We need a key on the inside wall of a buoy's upright PVC pipe, 50 a year. An electronics carrier is lowered into the pipe, and two other keys, opposite each other, would let it in turned by half a turn. Yours must prevent that.

The pipe's bore is 102.3 mm, its wall 6 mm, and its outer rim edge has a 2 mm bevel that a rubber cap slides over. A notch through the rim marks your place: 6.2 mm wide, straight for 4 mm down, then round to 7.1 mm. The carrier's disc is 100 mm across, with a slot 15 mm wide whose floor is 41 mm from the pipe's axis. It comes to rest 79 to 85 mm below the rim. Foam rings also slide past.

Near the rim, a 3 mm cord must be tied to your part. It holds only its own weight and that of two leads. Expect damp, no sunlight.

The pipe is PVC, so I rout the rib from 6 mm rigid PVC sheet and solvent-cement it to the wall. A hook 3.5 mm long and 4 mm deep drops into the rim notch, fixes the angle and keeps the rib from sliding down while the cement sets. It ends 54.6 mm from the axis, inside the bevelled edge at 55.2 mm, so the cap slides over freely.

The rib stands 6 mm into the bore, with its face about 45 mm from the axis. A disc turned the wrong way overlaps it by 5 mm and can't pass. In the right position the slot's floor clears it by 4 mm. The rib is 202 mm long, well past the disc's resting place, and both inner ends have 3 mm ramps so that disc and foam don't catch.

For the cord I cut a half-round of 7 mm diameter from the back, just under the hook. Against the wall it forms an eye 3.5 mm deep, and 2.5 mm of rib remains in front, enough for so light a load.

The part in build123d (millimetres):

```python
"""Guide rib. Hooked in a notch of the rim and cemented down the bore; its back is x = 0 and the rim y = 0."""

from build123d import *

RIB_T, RIB_W, RIB_L, RIB_RAMP, RIB_HOOK_W, RIB_HOOK_L, RIB_EYE_D = 6, 6, 202, 3, 3.5, 4, 7

with BuildPart() as rib:
    with BuildSketch() as outline:
        Rectangle(RIB_W, RIB_L, align=Align.MAX)
        chamfer(outline.vertices().group_by(Axis.X)[0], RIB_RAMP)
        Rectangle(RIB_HOOK_W, RIB_HOOK_L, align=(Align.MIN, Align.MAX))
        with Locations((0, -RIB_HOOK_L - RIB_EYE_D / 2)):
            Circle(RIB_EYE_D / 2, mode=Mode.SUBTRACT)  # eye for the cord
    extrude(amount=RIB_T)

result = rib.part
```
